A magnet built from thin steel sheets needs a solid back by which it can be bolted down and earthed. Take the centre of the face against the sheets as datum, with Z toward the bracket.

- The sheet stack's back is 95.25 mm in X by 50.8 mm in Y; every sheet runs along X and must be held.
- Pull on the stack, away from the bracket: up to 2,200 N, pulsing.
- Bracket bolts: two 3/8-16 UNC at X = ±31.75, entering 9.5 to 15.9 mm, tightened to 30 Nm. Threads at least 9.5 mm long.
- The stack has 3.5 mm deep clearance behind each bolt.
- An earth lug with a toothed washer, 8 mm across and 1.3 mm thick together, is held by an M4 × 8 screw on the side Y = −25.4, near X = −31.
- Resin will cover that side up to Z = 9.9 and must bury the screw head, also 8 mm across.
- Quantity: 2,000 a year.

Bright S235 flat bar, 2 × 1/2 in, already has the stack's 50.8 mm width and welds readily. Sawing it to 95.25 mm gives the whole outline.

At 12.7 mm thick, with 0.5 mm countersinks on both faces, it keeps 11.7 mm of 3/8-16 thread. Bar of 9.5 mm would fall short of one diameter. The threads go right through, so long bolts can run on into the stack's clearance.

A 3 mm bevel at each X end makes a groove for a weld that crosses every sheet. Two throats of 2.1 × 50.8 mm carry 2,200 N at about 10 MPa.

The M4 earth hole sits at Z = 4.3. The 8 mm washer then clears the lower edge by 0.3 mm, and the screw head ends 1.6 mm below the resin's surface. The thread is 9 mm deep, and the screw enters it by 6.7 mm.

The bracket side has its edges broken by 0.5 mm and a spot-drilled centre mark.

The model, in build123d:

```python
"""Mounting plate."""

from build123d import *

INCH = 25.4
LEG = 1.25 * INCH
CORE_W = 3 * LEG
STACK = 2 * INCH
PLATE_T = INCH / 2
BOLT_D = 0.375 * INCH
BOLT_SPAN = 2.5 * INCH
EDGE_BREAK = 0.5
DIMPLE_D = 4  # spot-drilled centre mark
WELD_BEVEL = 3  # groove for the weld along each side of the stack
EARTH_X, EARTH_Z, EARTH_THREAD, EARTH_HOLE = -31, 4.3, 9, 12  # earth thread in the buried edge
EARTH_D = 4
EARTH_PITCH = 0.7
WASHER_BORE = 4.3
EARTH_SEAT = Location((EARTH_X, -STACK / 2, EARTH_Z), (90, 0, 0))
ABOVE = (Align.CENTER, Align.CENTER, Align.MIN)
BELOW = (Align.CENTER, Align.CENTER, Align.MAX)

with BuildPart() as plate:
    Box(CORE_W, STACK, PLATE_T, align=ABOVE)
    chamfer(plate.edges().group_by(Axis.Z)[0].filter_by(Axis.Y), WELD_BEVEL)
    chamfer(plate.edges().group_by(Axis.Z)[-1], EDGE_BREAK)
    with Locations((0, 0, PLATE_T)):
        Cone(0, DIMPLE_D / 2, DIMPLE_D / 2, align=BELOW, mode=Mode.SUBTRACT)
    with Locations(Pos(Z=PLATE_T), Rot(X=180)), GridLocations(BOLT_SPAN, 0, 2, 1):
        CounterSinkHole(BOLT_D / 2, BOLT_D / 2 + EDGE_BREAK, counter_sink_angle=90)
    with Locations(EARTH_SEAT):
        Hole((EARTH_D - EARTH_PITCH) / 2, EARTH_HOLE)
        CounterSinkHole(EARTH_D / 2, WASHER_BORE / 2, EARTH_THREAD, counter_sink_angle=90)

result = plate.part
```
